- Job: close the lower end of a magnet rod. The rod dips into a plastic sleeve and draws magnetic beads to the sleeve's outside, so the magnet must sit as near the end as possible. No moisture may reach it.
- Tube above: stainless steel 316, 3.4 mm outside, wall 0.15 mm.
- Magnet inside: 3 mm diameter, lower edge rounded to 0.45 mm. It rests on this part.
- Sleeve round it: bore 4.2 mm at the closed end, where the inside corner has a radius of 1.6 mm. The rod normally stops 0.7 mm above the sleeve's floor; after an overrun, 0.3 mm. It must not touch.
- Load: the magnet's few grams; at worst 120 N upward, if a stalled lift lands on one rod.
- The rods are wiped with 70% ethanol and irradiated with UVC.
- 32 rods to an instrument, 9,600 parts a year.

Every tenth of a millimetre under the magnet weakens its pull on the beads, so the end is a thin drawn cup and not a turned plug. Its floor is 0.15 mm thick.

The cup has the tube's own diameter and wall, 3.4 and 0.15 mm, so the two meet edge to edge. They are laser-welded before the magnet goes in, which spares it the heat. Type 316 matches the tube, resists ethanol and does not shunt the field. A stall on one rod gives its wall 120 / (π x 3.25 x 0.15) = 78 MPa.

The outer corner has a radius of 0.6 mm. With the rod 0.3 mm above the sleeve's floor, a square corner would cut 0.17 mm into the sleeve's rounded end; the radius leaves a centred rod 0.08 mm. Inside, the corner is 0.45 mm like the magnet's edge, so the magnet sits flat on the floor.

At 9,600 a year a press tool pays: it blanks and draws the 1.2 mm high cup in one stroke.

The model, in build123d:

```python
"""Rod tip."""

from build123d import *

ROD_D = 3.4
ROD_WALL = 0.15
ROD_TIP = 1.2
ROD_END_R = 0.6


def outline(*points):
    """A polygon whose corners (x, y, radius) are rounded."""
    with BuildSketch() as sketch:
        Polygon(*[p[:2] for p in points], align=None)
        for x, y, radius in (p for p in points if len(p) > 2):
            fillet(sketch.vertices().sort_by_distance((x, y, 0))[0], radius)
    return sketch.face()


r = ROD_D / 2
with BuildPart() as p:
    revolve(Plane.XZ * outline((0, 0), (r, 0, ROD_END_R), (r, ROD_TIP), (r - ROD_WALL, ROD_TIP), (r - ROD_WALL, ROD_WALL, ROD_END_R - ROD_WALL), (0, ROD_WALL)), Axis.Z)

result = p.part
```
